- Job: carries the sloping leg support of a seated ankle trainer at three heights, 20 mm apart. Heights below are above the floor, at the lowest setting.
- Guide: an upright plastic bore, 31.7 mm, from 14 to 91.5 mm, with a 0.8 mm chamfer at its top. A plate closes it at 11 mm.
- Index pin: 6 mm, fixed at 70 mm on the front; its tip reaches to 11.5 mm from the bore's axis.
- Guide screw: 6 mm, fixed at 78 mm on the back; its tip reaches to 10.4 mm from the axis. It must stop the post from turning or being pulled out.
- On top: a horizontal stainless barrel, 44 mm across, 60 long, lying left to right with its axis at 115 mm.
- Load: at the highest setting a push on the foot bends the post front to back with 138 N m at the guide's top.
- Ward use, wiped with disinfectant. 100 a year.

The bending moment and the 31.7 mm bore settle the section. I take stainless 304 tube, turned to 31.5 outside and 25.4 inside, which slides with 0.2 mm play.

At the highest setting an index hole and the guide slot both lie near the guide's top, on the fibres that bend most. Without them the section modulus is 1,770 mm³; with them about 1,300. 138 N m then gives about 105 MPa, half of what annealed 304 bears, so the weld on top does no harm.

Three 6.1 mm holes at 30, 50 and 70 mm take the pin. The slot opposite is 6.4 wide and lets the post travel from 1 mm below the lowest setting to 1 mm above the highest, so the pin finds each hole before the screw stops the post.

The top is coped to 44 mm on the mill, so the barrel lies in a saddle for welding. The saddle's low points, left and right, are at 93 mm, only 1.5 mm above the guide at the lowest setting. On a plain edge, a 3 mm fillet weld there would land on the guide's chamfer and hold the post 3 − 1.5 − 0.8 − 0.1 = 0.6 mm too high (0.1 is the play on each side), and the pin would miss its hole. So the saddle's outer edge has a 2 mm bevel at left and right; the weld fills it and is dressed flush with the post. The outside is polished for sliding and wiping.

CAD program (build123d, mm):

```python
"""Post."""

import math
from build123d import *

HINGE_H = 115  # post head above the floor
POST_STEP, POST_STEPS = 20, 3  # plunger holes
POST_D, POST_BORE, POST_BOTTOM = 31.5, 25.4, 13
PLUNGER_Z = 70
PLUNGER_PIN = 6
GUIDE_Z, POST_SLOT, POST_SPARE = 78, 6.4, 1  # the post's guide is wide and long enough for the plunger to find each hole
BARREL_D = 44
POST_EAR = 17
WELD_BEVEL = 2  # at the saddle's low points; its weld is dressed flush, to clear the guide
DOWN = (Align.CENTER, Align.CENTER, Align.MAX)


def hole(d, depth):
    """Down from the work plane."""
    Cylinder(d / 2, depth, align=DOWN, mode=Mode.SUBTRACT)


def facing(origin, normal, x_dir):
    return Plane(origin=origin, x_dir=x_dir, z_dir=normal).location


def outline(corners, plane=Plane.XY):
    """A sketch from corners (x, y), or (x, y, radius)."""
    with BuildSketch(plane) as sketch:
        points = [corner[:2] for corner in corners]
        area = sum(a[0] * b[1] - a[1] * b[0] for a, b in zip(points, points[1:] + points[:1]))
        Polygon(*(points if area > 0 else points[::-1]), align=None)
        for x, y, *radius in corners:
            if radius:
                fillet(sketch.vertices().sort_by_distance((x, y, 0))[0], radius[0])
    return sketch.sketch


def broken(profile):
    """A turned profile of (r, z), or (r, z, chamfer), with its chamfers drawn."""
    points = []
    for k, (r, z, *size) in enumerate(profile):
        if not size:
            points.append((r, z))
            continue
        for other in (profile[k - 1], profile[(k + 1) % len(profile)]):
            step = size[0] / math.dist((r, z), other[:2])
            points.append((r + (other[0] - r) * step, z + (other[1] - z) * step))
    return points


def turned(profile):
    revolve(outline(broken(profile), Plane.XZ), Axis.Z)


POST_TOP = HINGE_H - POST_EAR
POST_PROFILE = [(POST_BORE / 2, POST_BOTTOM), (POST_D / 2, POST_BOTTOM, 0.8), (POST_D / 2, POST_TOP), (POST_BORE / 2, POST_TOP)]
POST_TRAVEL = POST_STEP * (POST_STEPS - 1)
POST_RANGE = (-POST_SPARE, POST_TRAVEL + POST_SPARE)
POST_SLOT_ENDS = (GUIDE_Z - POST_RANGE[1] + (POST_SLOT - 6) / 2, GUIDE_Z - POST_RANGE[0] - (POST_SLOT - 6) / 2)
POST_HOLES = [PLUNGER_Z - k * POST_STEP for k in range(POST_STEPS)]
POST_HOLE_D = PLUNGER_PIN + 0.1

with BuildPart() as post:
    turned(POST_PROFILE)
    with Locations(*[facing((POST_D / 2, 0, z), (1, 0, 0), (0, 1, 0)) for z in POST_HOLES]):
        hole(POST_HOLE_D, POST_D / 4)
    with BuildSketch(Plane.YZ):
        SlotCenterPoint((0, sum(POST_SLOT_ENDS) / 2), (0, POST_SLOT_ENDS[1]), POST_SLOT)
    extrude(amount=-POST_D, mode=Mode.SUBTRACT)
    with Locations(facing((0, POST_D / 2, HINGE_H), (0, 1, 0), (1, 0, 0))):
        hole(BARREL_D, POST_D)
    with Locations(*[facing((0, side * POST_D / 2, HINGE_H - BARREL_D / 2 - WELD_BEVEL), (0, -side, -1), (1, 0, 0)) for side in (-1, 1)]):
        hole(POST_D, WELD_BEVEL)  # takes off the edge outside a 45 degree plane

result = post.part
```
